Both ends of a robot's suspension spring need a seat that centres the coil on a flat steel face.

1. Spring: 30 mm outside, 24 mm inside, steel, with closed ends. It pushes with 99 N at level ride and 158 N at full travel.
2. The two steel faces are 79 mm apart at level ride, where the spring must be 73 mm long.
3. Each face has an M4 screw on the spring's axis; its head, 7.6 mm across, lies inside the coil.
4. One design must serve top and bottom.
5. The spring must not grind on the plated steel as it works.
6. We need 800 a year.

The 6 mm between face distance and spring length is shared by two seats, so each has a flange 3 mm thick. At 30 mm across it supports the whole coil. The bearing ring between 24 and 30 mm has 254 mm², so 158 N makes 0.6 MPa, or 1.2 if only half of it bears, which acetal carries easily while keeping steel off steel.

A 23 mm spigot centres the coil with 0.5 mm of play all round. It rises 5 mm above the flange and has a 1 mm chamfer, over which the coil finds its way. A 4.5 mm hole takes the M4 screw, whose head bears on the spigot's end.

The part is round throughout, so it is turned from bar, parted off and faced.

CAD program (FreeCAD, mm):

```python
"""Spring seat."""

import FreeCAD as App
import Part
from FreeCAD import Vector

CLEAR = {3: 3.4, 4: 4.5, 5: 5.5, 6: 6.6, 8: 9}  # clearance holes
SEAT_D, SEAT_FLANGE, SEAT_SPIGOT, SEAT_H = 30, 3, 23, 8


def spun(*outline):
    """A round piece from half its section, as (radius, z)."""
    points = [Vector(r, 0, z) for r, z in outline]
    section = Part.Face(Part.makePolygon(points + points[:1]))
    return section.revolve(Vector(0, 0, 0), Vector(0, 0, 1), 360)


SEAT_OUTLINE = [(SEAT_SPIGOT / 2 - 1, SEAT_H), (SEAT_SPIGOT / 2, SEAT_H - 1), (SEAT_SPIGOT / 2, SEAT_FLANGE), (SEAT_D / 2, SEAT_FLANGE), (SEAT_D / 2, 0)]

seat = spun((0, SEAT_H), *SEAT_OUTLINE, (0, 0))
seat = seat.cut(Part.makeCylinder(CLEAR[4] / 2, SEAT_H))

result = seat
Part.show(result)
```
